Floor of a screw-driven slide. x runs from its front end, y from its middle, left positive.

- Below: a table with M6 threads at x = 40, 190 and 337, y = ±18.5, and 5 mm dowels at x = 70 and 310, y = 0.
- Above: two walls, 25 wide and 425 long, outer faces 100 apart, M5 threads along the middle of their feet at x = 30, 120, 210, 300 and 390. The right one is located by dowels on the same line, at x = 60 and 335.
- Bearing block at x = 359.5: M5 threads at y = ±8, 5 mm dowels at ±18. Thrust 2,400 N.
- Stop block, 24 wide, from x = 13.5 to 41.5: M5 screw at x = 30, dowels at x = 19.5, y = ±7.
- The screw's nut housing, 48 wide, passes 1 mm above this part.
- A table screw at (406.5, -18.5), M6, must come out with the slide in place.
- The machine's styluses are earthed through this plate to the table, metal on metal.
- Sideways tilt: 130 N m. Quantity: 100 a year.

Everything bolts to this plate from one side or the other, and nothing may stand proud: the table is below and the nut housing 1 mm above. So all screw heads are sunk. The wall and bearing block screws come from below in counterbores 5.5 deep, the six M6 hold-down screws from above in 6.5.

The plate is milled from both sides in 6061-T6, 425 x 100 x 10, and left bare: anodising would insulate the styluses from the table's earth. Ten millimetres leaves 3.5 under the M6 heads. Tilting about the base's edge, 130 N m pulls each screw of the far row with about 520 N if the pull grows with the distance from that edge.

Dowels for wall, bearing block and stop are pressed 7 deep into blind holes. Under thrust, each of the block's pair presses on the metal with 1,200 / (5 x 7) = 34 MPa. On the table's dowels the base has one reamed hole and one slot 1 mm longer than wide, so small spacing errors don't bind. An 11 mm hole lets the table's screw out.

The model, in CadQuery:

```python
"""Y base."""

import cadquery as cq

CLEAR = {5: 5.5, 6: 6.6}  # ISO 273 medium
CBORE = {5: (10, 5.5), 6: (11, 6.5)}  # across and deep, for ISO 4762 heads
DOWEL, DOWEL_TIGHT, DOWEL_IN = 5, 4.97, 7  # m6: pressed into a blind hole of one piece, a close fit in a hole or slot of the other
DOWEL_SLACK = 1  # a dowel's slot is so much longer than wide
EDGE = 0.5  # chamfer of edges and lead-ins
REAM_STOCK, REAM_PAST = 0.2, 1
BOTH = (-1, 1)

LENGTH = 425
TRAVEL = (-196, 64)  # all that rails and screws allow
OVERRUN = 2.5
SLIDE_W, BASE_T, WALL_T = 100, 10, 25
WALL_Y = (SLIDE_W - WALL_T) / 2
DATUM = -1  # the side whose wall is dowelled to the base; the other wall is drawn up to the end plate and the motor plate
SHOULDER = 74  # from the motor's face to the fixed bearings
BLOCK_T = 22
BLOCK_LIP = 2.5
BLOCK_SCREW_Y, BLOCK_DOWEL_Y = 8, 18  # the dowels take the thrust
HOUSING_L = 40
STOP_SCREW_X = 11.5
STOP_DOWELS = [(22, s * 7) for s in BOTH]
HOLD_DOWN, HOLD_DOWN_Y = (40, 190, 337), 18.5
HOLD_DOWELS = (70, 310)
Y_SLIDE_FRONT = 25
BEAM_Y = 285
NUT_AT = BEAM_Y - Y_SLIDE_FRONT
STOP_BLOCK_X = NUT_AT + TRAVEL[0] - HOUSING_L / 2 - OVERRUN  # the bearing block is the rear stop of Y
CHANNEL_SCREW_Y = 431.5  # reached beside the Y coupling, so that the table lifts off with the gantry on it

block = LENGTH - SHOULDER - BLOCK_LIP + BLOCK_T / 2

wall_screws = [(x, s * WALL_Y) for s in BOTH for x in range(30, LENGTH - 20, 90)]
block_screws = [(block, s * BLOCK_SCREW_Y) for s in BOTH]
hold_down_screws = [(x, s * HOLD_DOWN_Y) for s in BOTH for x in HOLD_DOWN]

wall_dowels = [(x, DATUM * WALL_Y) for x in (60, LENGTH - 90)]
block_dowels = [(block, s * BLOCK_DOWEL_Y) for s in BOTH]
stop_dowels = [(STOP_BLOCK_X - x, -y) for x, y in STOP_DOWELS]
dowel_seats = wall_dowels + block_dowels + stop_dowels

slot_x, hole_x = HOLD_DOWELS

base = (
    cq.Workplane("XY")
    .box(LENGTH, SLIDE_W, BASE_T, centered=(False, True, False))
    .faces("|Z")
    .edges()
    .chamfer(EDGE)
)

# wall screws and bearing block screws
base = (
    base.faces("<Z")
    .workplane(origin=(0, 0, 0))
    .pushPoints(wall_screws + block_screws)
    .cboreHole(CLEAR[5], *CBORE[5])
)

base = (
    base.faces(">Z")
    .workplane(origin=(0, 0, 0))
    # hold-down screws
    .pushPoints(hold_down_screws)
    .cboreHole(CLEAR[6], *CBORE[6])
    # dowel seats
    .pushPoints(dowel_seats)
    .cskHole(DOWEL_TIGHT, DOWEL_TIGHT + 2 * EDGE, 90, depth=DOWEL_IN)
    .pushPoints(dowel_seats)
    .hole(round(DOWEL_TIGHT - REAM_STOCK, 1), depth=DOWEL_IN + REAM_PAST)
    # hold-down dowel
    .pushPoints([(hole_x, 0)])
    .cskHole(DOWEL, DOWEL + 2 * EDGE, 90)
    # stop block screw
    .pushPoints([(STOP_BLOCK_X - STOP_SCREW_X, 0)])
    .hole(5)
    # way to the table's screw
    .pushPoints([(CHANNEL_SCREW_Y - Y_SLIDE_FRONT, -HOLD_DOWN_Y)])
    .hole(CBORE[6][0])
    # hold-down dowel's slot
    .pushPoints([(slot_x, 0)])
    .slot2D(DOWEL + DOWEL_SLACK, DOWEL)
    .cutThruAll()
)

slot_rim = cq.selectors.BoxSelector(
    (slot_x - DOWEL, -DOWEL, BASE_T - 0.1), (slot_x + DOWEL, DOWEL, BASE_T + 0.1)
)
result = base.edges(slot_rim).chamfer(EDGE)
```
